- Carries a fan motor's stator, rotor and electronics; 20,000 a year.
- Datum: mounting face z 0, minus into the fan; R from the axis.
- Motor plate: 150 mm opening; holes on R80, M5 from 45°, M6 from 60°, every 90°.
- Cover: 144.6 mm spigot, 2.5 mm O-ring, z -2.2 to -5.2; M5 screws R67.5, 35/145/215/325°, seats z -5.5.
- Board underside z -9: M3, R63, 55/125/175/273.5/340°. Earth: M4, R64.5, 196°, z -5.5.
- Power parts, 11.5 W: pads' undersides z -15.4; M3 at x/y 31.8/-11.65, 31.8/27.65, -24/0, -39.5/23.5, -39.5/36.5.
- Five 1.6 mm live pins: R40, 262.5° to 322.5°.
- Bearings 28 x 8: tops z -25, -78; preload 95 N.
- Soft dust cap above the upper bearing: 28.7 mm plug, 29.6 mm snap bead, z -17.5 to -19.5.
- Stator: bore 35, z -43 to -83, 3 mm key at 0° inward to R16.7; 1.5 Nm.
- Turning rotor: bore 100, its mouth rounded to a 9 mm radius, flange 146, top z -32.3; magnets in the bore from z -41 down.
- Dust, condensation.

Flange, bearing tube and heat sink in one piece suit a die casting in A380, machined where parts fit.

The flange is 175 mm across and 5 mm thick, with lugs that deepen its eight threads to 9 mm. The cover's bore is milled to 148.4 mm. That leaves the O-ring 1.9 mm, a squeeze of 24%.

Both bearing seats, 27.98 mm, are turned in one chucking so that they line up. The stator's seat is 35.03 mm down to z -70 and 34.8 mm below that, so the press fit does not pinch the lower bearing. A tapered keyway sets the stator's angle.

The floor is 3 mm thick. Milled lands take the power parts' heat, and 36 fins, 9 mm deep, pass it to air stirred by the rotor. Eight webs brace the tube. A ring reaches 5.7 mm into the rotor's mouth against dust, with over 1 mm of clearance. The pins pass through 6 mm holes, which leave room for a seal.

The model, in FreeCAD:

```python
"""Housing."""

import FreeCAD as App
import Part
from FreeCAD import Vector
from math import atan2, cos, degrees, radians, sin, tan


def place(x, y, angle=0):
    return App.Placement(Vector(x, y, 0), App.Rotation(Vector(0, 0, 1), angle))


FLANGE_R, FLANGE_T, MOUNT_R = 87.5, 5, 80
MOUNT_SETS = ((5, 45, 6), (6, 60, 6.8))  # two sets of four, M5 and M6: thread, first angle, countersink
MARK_ANGLES, MARK_D, MARK_DEPTH = (0, 52.5, 91, 116, 142.5, 174, 209, 232.5, 271, 322.5), 8, 0.2  # ejector pads
POT_R, POT_WALL, FLOOR_Z, FLOOR_T, DRAFT = 70, 3.5, -16, 3, 3
UNDER_Z = FLOOR_Z - FLOOR_T
FINS, FIN_T, FIN_H, WEBS, WEB_H, LUG_H = 36, 3, 9, 8, 10.5, 9
MAZE_R, MAZE_H = 48.5, 19  # a ring that reaches 5.7 into the rotor's rounded mouth, 1.15 clear of it
TUBE_R, TUBE_END, TUBE_BORE_R, STOCK = 18.7, -86, 12.6, 0.4
POST_R, POST_ANGLES, EARTH_R, EARTH_ANGLE = 63, (55, 125, 175, 273.5, 340), 64.5, 196
LEDGE_Z = -5.5
ORING_BORE = 144
ORING_CORD = 2.5
GLAND = 1.9
SEAL_LEAD = 1.2
ORING_R = (ORING_BORE + ORING_CORD) / 2
SEAL_R = ORING_R + GLAND / 2
SCREW_R = 67.5
SCREW_ANGLES = (35, 145, 215, 325)
STATOR_BORE = 35
STACK_TOP = -43
STATOR_GRIP = 0.03
SEAT_END, RELIEF_D = -70, STATOR_BORE - 0.2  # the press fit stops short of the lower bearing, which it would pinch
STATOR_KEY_W, STATOR_KEY_R, KEY_PLAY = 3, 16.7, 0.05  # the keyway tapers, and steers the stack to 0.2 degrees as it is pressed home
CUTOUT_ANGLE = 270
PIN_STEP = 15
PIN_ANGLES = [CUTOUT_ANGLE + (k - 0.5) * PIN_STEP for k in range(5)]  # two for the thermal cut-out, then the three phases
PIN_R = 40
FEED_HOLE = 6
FEED_SINK = 7
BEARING_D = 28
BEARING_W = 8
UPPER_SEAT = -33
CIRCLIP_Z = UPPER_SEAT + BEARING_W
SEAT_D = BEARING_D - 0.02  # N7, as the unbalance runs round the outer rings
LEAD_D, LEAD_L = BEARING_D + 0.4, 0.8  # a 15 degree lead-in to each seat; the bore above the upper one is relieved to LEAD_D
BEAD_Z, BEAD_W, BEAD_H = FLOOR_Z - 1.5, 2.2, 0.6  # the groove that the dust cap snaps into
BOARD_Z = -9
MODULE_X = 31.8
MODULE_Y = 8
MODULE_H = 5.4
MODULE_SPAN = 39.3
BRIDGE_AT, BOOST_AT, BOOST_SPAN = place(-24, 0, 270), place(-39.5, 30, 90), 13  # at their screws
MODULE_AT = place(MODULE_X, MODULE_Y)
MODULE_LAND = (MODULE_AT, (23, 50), [(0, -MODULE_SPAN / 2), (0, MODULE_SPAN / 2)])  # place, size of its pad, screws
BRIDGE_LAND = (BRIDGE_AT * place(0, -6), (24, 24), [(0, 6)])
BOOST_LAND = (BOOST_AT * place(0, -6), (25, 22), [(-BOOST_SPAN / 2, 6), (BOOST_SPAN / 2, 6)])
LANDS, PAD_T, STAND_OFF = (MODULE_LAND, BRIDGE_LAND, BOOST_LAND), 0.5, 0.5
LAND_Z = BOARD_Z - STAND_OFF - MODULE_H - PAD_T  # the power parts hang clear of the board on their bent leads
PITCH = {3: 0.5, 4: 0.7, 5: 0.8, 6: 1}


def polar(r, angle):
    return r * cos(radians(angle)), r * sin(radians(angle))


MOUNT_TAPS = [([polar(MOUNT_R, first + 90 * k) for k in range(4)], thread, sink) for thread, first, sink in MOUNT_SETS]
COVER_SCREWS = [polar(SCREW_R, a) for a in SCREW_ANGLES]
POSTS = [polar(POST_R, a) for a in POST_ANGLES]
PINS = [polar(PIN_R, a) for a in PIN_ANGLES]
EARTH = polar(EARTH_R, EARTH_ANGLE)
POWER_SCREWS = [tuple(at.multVec(Vector(x, y, 0)))[:2] for at, _, screws in LANDS for x, y in screws]
BLIND_TAPS = [(COVER_SCREWS, LEDGE_Z, 5, 9.5), ([EARTH], LEDGE_Z, 4, 8.5), (POSTS, BOARD_Z, 3, 5.5), (POWER_SCREWS, LAND_Z, 3, 7)]  # places, top, thread, depth


def turned(*corners):
    points = [Vector(r, 0, z) for r, z in corners]
    face = Part.Face(Part.makePolygon(points + points[:1]))
    return face.revolve(Vector(0, 0, 0), Vector(0, 0, 1), 360)


def ring(outer, inner, height, z=0):
    return turned((inner / 2, z), (outer / 2, z), (outer / 2, z + height), (inner / 2, z + height))


def rounded(corners, radii):
    """A closed outline, each corner rounded to its own radius."""
    arcs = []
    for k, (corner, radius) in enumerate(zip(corners, radii)):
        back = (corners[k - 1] - corner).normalize()
        ahead = (corners[(k + 1) % len(corners)] - corner).normalize()
        half = back.getAngle(ahead) / 2
        run = radius / tan(half)
        middle = corner + (back + ahead).normalize() * (radius / sin(half) - radius)
        arcs.append((corner + back * run, middle, corner + ahead * run))
    edges = []
    for k, (start, middle, end) in enumerate(arcs):
        edges.append(Part.LineSegment(arcs[k - 1][2], start).toShape())
        if radii[k]:
            edges.append(Part.Arc(start, middle, end).toShape())
    return Part.Wire(edges)


def rectangle(length, width, z, radius=0):
    x, y = length / 2, width / 2
    return rounded([Vector(-x, -y, z), Vector(x, -y, z), Vector(x, y, z), Vector(-x, y, z)], [radius] * 4)


def slot(length, width, z):
    x, r = (length - width) / 2, width / 2
    return Part.Wire([
        Part.LineSegment(Vector(-x, -r, z), Vector(x, -r, z)).toShape(),
        Part.Arc(Vector(x, -r, z), Vector(x + r, 0, z), Vector(x, r, z)).toShape(),
        Part.LineSegment(Vector(x, r, z), Vector(-x, r, z)).toShape(),
        Part.Arc(Vector(-x, r, z), Vector(-x - r, 0, z), Vector(-x, -r, z)).toShape(),
    ])


def drafted(outline, length, width, z, height, draft=DRAFT):
    """A prism from z to z + height that narrows by the draft on all sides."""
    loss = 2 * abs(height) * tan(radians(draft))
    return Part.makeLoft([outline(length, width, z), outline(length - loss, width - loss, z + height)], True, True)


def housing_casting():
    """The housing as it leaves the die."""
    seat, foot, outer = BEARING_D / 2 - STOCK, STATOR_BORE / 2 + STOCK, POT_R + POT_WALL
    upper, lower = UPPER_SEAT + STOCK, TUBE_END + BEARING_W - STOCK
    section = [(FLANGE_R + STOCK, 0), (SEAL_R - STOCK, 0), (SEAL_R - STOCK - 0.4, LEDGE_Z + STOCK), (POT_R - 0.2, LEDGE_Z + STOCK),
               (POT_R - 0.8, FLOOR_Z), (seat, FLOOR_Z), (seat - 0.4, upper), (TUBE_BORE_R, upper),
               (TUBE_BORE_R - 0.6, (upper + lower) / 2), (TUBE_BORE_R, lower), (seat - 0.3, lower), (seat, TUBE_END - STOCK),
               (foot - 0.1, TUBE_END - STOCK), (foot + 0.4, STACK_TOP - STOCK), (TUBE_R, STACK_TOP - STOCK), (TUBE_R + 0.4, UNDER_Z),
               (MAZE_R - 1.6, UNDER_Z), (MAZE_R - 0.9, UNDER_Z - MAZE_H), (MAZE_R + 0.9, UNDER_Z - MAZE_H), (MAZE_R + 1.6, UNDER_Z),
               (outer - 0.8, UNDER_Z), (outer - 0.3, LEDGE_Z - FLOOR_T), (SEAL_R + 3, LEDGE_Z - FLOOR_T), (SEAL_R + 3.2, -FLANGE_T),
               (FLANGE_R + STOCK - 0.2, -FLANGE_T)]
    radii = [1.5 if TUBE_R < r < MOUNT_R and z in (UNDER_Z, FLOOR_Z, LEDGE_Z - FLOOR_T, -FLANGE_T) else 0 for r, z in section]
    profile = Part.Face(rounded([Vector(r, 0, z) for r, z in section], radii))
    casting = profile.revolve(Vector(0, 0, 0), Vector(0, 0, 1), 360)

    # keyway for the stack
    keyway = drafted(rectangle, 3, STATOR_KEY_W + 2 * KEY_PLAY, STACK_TOP + 0.5, TUBE_END - STACK_TOP - 1, -0.7)
    casting = casting.cut(keyway.translated(Vector(STATOR_KEY_R - 0.1 + 3 / 2, 0, 0)))

    added = []
    # cooling fins
    fin = drafted(rectangle, POT_R - MAZE_R, FIN_T, UNDER_Z, -FIN_H)
    for k in range(FINS):
        angle = (k + 0.5) * 360 / FINS
        added.append(fin.transformed(place(*polar((MAZE_R + POT_R) / 2, angle), angle).toMatrix()))
    # webs that brace the tube
    web = drafted(rectangle, MAZE_R - TUBE_R + 2, FIN_T, UNDER_Z, -WEB_H)
    for k in range(WEBS):
        angle = k * 360 / WEBS
        added.append(web.transformed(place(*polar((TUBE_R + MAZE_R) / 2 - 1, angle), angle).toMatrix()))
    # bosses that keep the power parts' screw holes blind
    boss = drafted(slot, 12, 7, UNDER_Z, 1 - FIN_H)
    for x, y in POWER_SCREWS:
        added.append(boss.transformed(place(x, y, degrees(atan2(y, x))).toMatrix()))
    for places, _, _ in MOUNT_TAPS:
        for at in places:
            added.append(Part.makeCone(5.7, 6, LUG_H - FLANGE_T, Vector(*at, -LUG_H)))
    # lands under the power parts
    land_h = LAND_Z + STOCK - FLOOR_Z
    inset = land_h * tan(radians(DRAFT))
    for at, (length, width), _ in LANDS:
        land = Part.makeLoft([rectangle(length + 1, width + 1, FLOOR_Z, 2),
                              rectangle(length + 1 - 2 * inset, width + 1 - 2 * inset, FLOOR_Z + land_h, 2 - inset)], True, True)
        added.append(land.transformed(at.toMatrix()))
    # screw bosses, run into the wall
    pot = Part.makeCylinder(POT_R + 1, -FLOOR_Z, Vector(0, 0, FLOOR_Z))
    for places, top, thread, _ in BLIND_TAPS[:3]:
        for at in places:
            cone = Part.makeCone(thread + 0.3 + (top - FLOOR_Z) * tan(radians(DRAFT)), thread + 0.3, top + STOCK - FLOOR_Z, Vector(*at, FLOOR_Z))
            added.append(cone.common(pot))
    # web that ties the earth boss to the wall
    tie = drafted(rectangle, 5.5, 6, FLOOR_Z, LEDGE_Z + STOCK - FLOOR_Z)
    added.append(tie.transformed(place(*polar(POT_R - 1, EARTH_ANGLE), EARTH_ANGLE).toMatrix()))
    casting = casting.multiFuse(added).removeSplitter()

    cores = [Part.makeCylinder(MARK_D / 2, MARK_DEPTH, Vector(*polar(MOUNT_R, a), -MARK_DEPTH)) for a in MARK_ANGLES]
    for places, top, thread, depth in BLIND_TAPS + [(places, 0, thread, LUG_H) for places, thread, _ in MOUNT_TAPS]:  # cored leads for the tap drills
        if thread > 3:
            for at in places:
                cores.append(Part.makeCone(0.27 * thread, 0.37 * thread, depth - 1.5, Vector(*at, top + STOCK - depth + 1.5)))
    return casting.cut(cores)


def countersunk(hole, sink):
    """Cutter for a through hole with a 90 degree countersink, down from z = 0."""
    return turned((0, 0), (sink / 2, 0), (hole / 2, (hole - sink) / 2), (hole / 2, TUBE_END), (0, TUBE_END))


housing = housing_casting()
turning = [
    turned((0, TUBE_END - 1), (TUBE_R + 1, TUBE_END - 1), (TUBE_R + 1, STACK_TOP), ((STATOR_BORE + STATOR_GRIP) / 2, STACK_TOP),
           ((STATOR_BORE + STATOR_GRIP) / 2, SEAT_END), (RELIEF_D / 2, SEAT_END - 1), (RELIEF_D / 2, TUBE_END + 1.5),
           (STATOR_BORE / 2 - 0.5, TUBE_END), (0, TUBE_END)),  # the seat is knurled next to its shoulder
    ring(2 * FLANGE_R + 2, 2 * FLANGE_R, FLANGE_T, -FLANGE_T),
    ring(LEAD_D + 2 * BEAD_H, 0, BEAD_W, BEAD_Z - BEAD_W),
    ring(SEAT_D, 0, BEARING_W, TUBE_END),
    Part.makeCone(LEAD_D / 2, SEAT_D / 2, LEAD_L, Vector(0, 0, TUBE_END)),
    turned((0, UPPER_SEAT), (SEAT_D / 2, UPPER_SEAT), (SEAT_D / 2, CIRCLIP_Z), (LEAD_D / 2, CIRCLIP_Z + LEAD_L), (LEAD_D / 2, FLOOR_Z), (0, FLOOR_Z)),
    turned((0, LEDGE_Z), (SEAL_R, LEDGE_Z), (SEAL_R, -SEAL_LEAD), (SEAL_R + SEAL_LEAD * tan(radians(30)), 0), (0, 0)),
]
for cutter in turning:
    housing = housing.cut(cutter)

facing = []
for at, (length, width), _ in LANDS:
    pad = Part.Face(rectangle(length + 2, width + 2, LAND_Z, 2)).extrude(Vector(0, 0, 1))
    facing.append(pad.transformed(at.toMatrix()))
for at in POSTS:  # faced with the lands, by one cutter
    facing.append(Part.makeCylinder(4, 1, Vector(*at, BOARD_Z)))
housing = housing.cut(facing)

holes = []
for places, thread, sink in MOUNT_TAPS:
    holes += [countersunk(thread, sink).translated(Vector(*at, 0)) for at in places]
holes += [countersunk(FEED_HOLE, FEED_SINK).translated(Vector(*at, FLOOR_Z)) for at in PINS]
for places, top, thread, depth in BLIND_TAPS:
    drill_r, drill_depth = (thread - PITCH[thread]) / 2, depth + 2 * PITCH[thread]
    tap = turned((0, 0), (thread / 2, 0), (thread / 2, -depth), (drill_r, -depth), (drill_r, -drill_depth), (0, -drill_depth))
    holes += [tap.translated(Vector(*at, top)) for at in places]

result = housing.cut(holes)
Part.show(result)
```
